A sheet hood covers the plugs behind a robot's base. One end of it is open. This part closes that end and holds the cables' sleeve, so that the hood can come off with the cables in place.

Datum: the base's axis and its underside; x outward, z up.
- The hood is 1.5 mm thick. Outside, its top is at z 135 from x 92 to 155, then falls at 24 degrees to x 279, where it turns straight down. Its lower edge is at z 20.
- The base's foot reaches x 149 and z 16, and the plate under it x 165.
- The carriage's top is at z -12, with M6 threads at x 188 and 262, 22 mm inside the hood's open end.
- The sleeve has an M40 fitting at x 246, z 54. Allow for a tug of 100 N on it, square to the opening.
- Oil mist, 50 °C. 40 a year.

The hood has to slide off past this wall, so the wall stands on the carriage by itself. It is one piece of 2.5 mm DC01 sheet, laser cut, folded once and powder coated.

Its outline follows the hood's inside with 0.5 mm to spare. The lower edge is stepped: up to x 172 it stays at z 20, clear of the base's foot and plate, and beyond that it goes down to the carriage.

The foot is folded inward, so its two screws are under the hood and out of the way. It is 105 mm long. A 100 N tug at the sleeve acts 66 mm above the carriage and bends the fold with 6600 / (105 x 2.5² / 6) = 60 MPa, under half of what this steel yields at.

A 40.5 mm hole takes the sleeve's fitting and its lock nut.

The model, in build123d:

```python
"""Hood wall."""

import math
from typing import NamedTuple
from build123d import *

PITCH = {3: 0.5, 4: 0.7, 5: 0.8, 6: 1, 8: 1.25, 10: 1.5}
CLEAR = {3: 3.4, 4: 4.5, 5: 5.5, 6: 6.6, 8: 9, 10: 11}
LEAD_IN = 0.5


def revolved(points):
    """The solid that the half section (radius, z) makes about z."""
    return Solid.revolve(Face(Wire.make_polygon([(r, 0, z) for r, z in points])), 360, Axis.Z)


def hole_tool(h):
    r, floor = h.d / 2, -h.depth - 0.5 * h.through
    top = [(0, 0.5), (r, 0.5)]
    if h.head:
        top = [(0, 0.5), (h.head[0] / 2, 0.5), (h.head[0] / 2, -h.head[1]), (r, -h.head[1])]
    if h.kind == "seat":
        top = [(0, 0.5), (r + LEAD_IN, 0.5), (r + LEAD_IN, 0), (r, -LEAD_IN)]
    if h.kind == "tap" and not h.through:  # the tap drill goes three pitches deeper
        p = h.pitch or PITCH[h.d]
        return revolved([*top, (r, floor), (r - p / 2, floor), (r - p / 2, floor - 3 * p), (0, floor - 3 * p)])
    return revolved([*top, (r, floor), (0, floor)])


def cut(table):
    for h in table.values():
        tool = hole_tool(h)
        add([at * tool for at in h.spots], mode=Mode.SUBTRACT)


class Flange(NamedTuple):
    """It stands on the edge from start to end, to the left of it. Its face is drawn along the edge and outward from the bend."""
    start: tuple
    end: tuple
    angle: float
    face: Face


class Sheet(NamedTuple):
    """A laser-cut piece: its flat face on z = 0, the flanges that fold up from it, and the holes that are drilled afterwards."""
    t: float
    face: Face
    flanges: tuple = ()
    r: float = 0
    holes: dict = {}


def flat(outline, *openings):
    """A face less its openings: faces, or round holes (x, y, d)."""
    with BuildSketch() as sketch:
        add(outline)
        for o in openings:
            if isinstance(o, tuple):
                with Locations(o[:2]):
                    Circle(o[2] / 2, mode=Mode.SUBTRACT)
            else:
                add(o, mode=Mode.SUBTRACT)
    return sketch.sketch.face()


def outline(*points, r=0):
    with BuildSketch() as sketch:
        Polygon(*points, align=None)
        if r:
            fillet(sketch.vertices(), r)
    face = sketch.sketch.face()
    return face if face.normal_at().Z > 0 else -face


def panel(xs, ys):
    return outline((xs[0], ys[0]), (xs[1], ys[0]), (xs[1], ys[1]), (xs[0], ys[1]))


def edge_frame(f):
    return Plane((*f.start, 0), x_dir=(f.end[0] - f.start[0], f.end[1] - f.start[1], 0), z_dir=(0, 0, 1)).location


def flange_frame(sheet, f):
    centre = sheet.t + sheet.r
    return edge_frame(f) * Pos(0, 0, centre) * Rot(f.angle, 0, 0) * Pos(0, 0, -centre)


HOOD_T, HOOD_HALF, HOOD_TOP_Z, HOOD_LOW_Z = 1.5, 68, 135, 20
ROBOT_PLATE_T = 12
CARRIAGE_TOP = -ROBOT_PLATE_T
HOOD_WALL_SCREWS = ((188, 262), [46])
CONDUIT_THREAD = 40
HOOD_FRONT_X, HOOD_RIDGE_X, HOOD_SLOPE, HOOD_SLOPE_L = 92, 155, 24, 136
HOOD_AT = Plane((HOOD_RIDGE_X, 0, HOOD_TOP_Z), x_dir=(Rot(0, HOOD_SLOPE, 0) * Pos(1, 0, 0)).position, z_dir=(Rot(0, HOOD_SLOPE, 0) * Pos(0, 0, -1)).position).location
HOOD_END_X, _, HOOD_END_Z = (HOOD_AT * Pos(HOOD_SLOPE_L, 0, 0)).position
HOOD_WALL_T, SLEEVE_INLET = 2.5, (246, 54)  # x, z in the hood's far wall


def hood_wall():
    """It stands on the carriage and carries the silver sleeve. Its x is outward and its y is height."""
    gap, bend = HOOD_T + 0.5, 2 * HOOD_WALL_T
    near, far, low, reach = HOOD_WALL_SCREWS[0][0] - 16, HOOD_END_X - gap, CARRIAGE_TOP + bend, HOOD_HALF - bend - HOOD_WALL_SCREWS[1][0]
    ridge = HOOD_RIDGE_X - gap * math.tan(math.radians(HOOD_SLOPE / 2))
    shape = outline((near, low), (far, low), (far, HOOD_TOP_Z - gap - (far - ridge) * math.tan(math.radians(HOOD_SLOPE))), (ridge, HOOD_TOP_Z - gap),
                    (HOOD_FRONT_X, HOOD_TOP_Z - gap), (HOOD_FRONT_X, HOOD_LOW_Z), (near, HOOD_LOW_Z))
    foot = flat(panel((0, far - near), (0, reach + 10)), *[(far - x, reach, CLEAR[6]) for x in HOOD_WALL_SCREWS[0]])
    return Sheet(HOOD_WALL_T, flat(shape, (*SLEEVE_INLET, CONDUIT_THREAD + 0.5)), (Flange((far, low), (near, low), 90, foot),), HOOD_WALL_T)


sheet = hood_wall()

with BuildPart() as part:
    extrude(sheet.face, sheet.t, dir=(0, 0, 1))
    for f in sheet.flanges:
        cross_section = Plane.XZ * panel((0, math.dist(f.start, f.end)), (0, sheet.t))
        add(edge_frame(f) * Solid.revolve(cross_section, f.angle, Axis((0, 0, sheet.t + sheet.r), (1, 0, 0))))
        add(flange_frame(sheet, f) * Solid.extrude(f.face, (0, 0, sheet.t)))
    cut(sheet.holes)

result = part.part
```
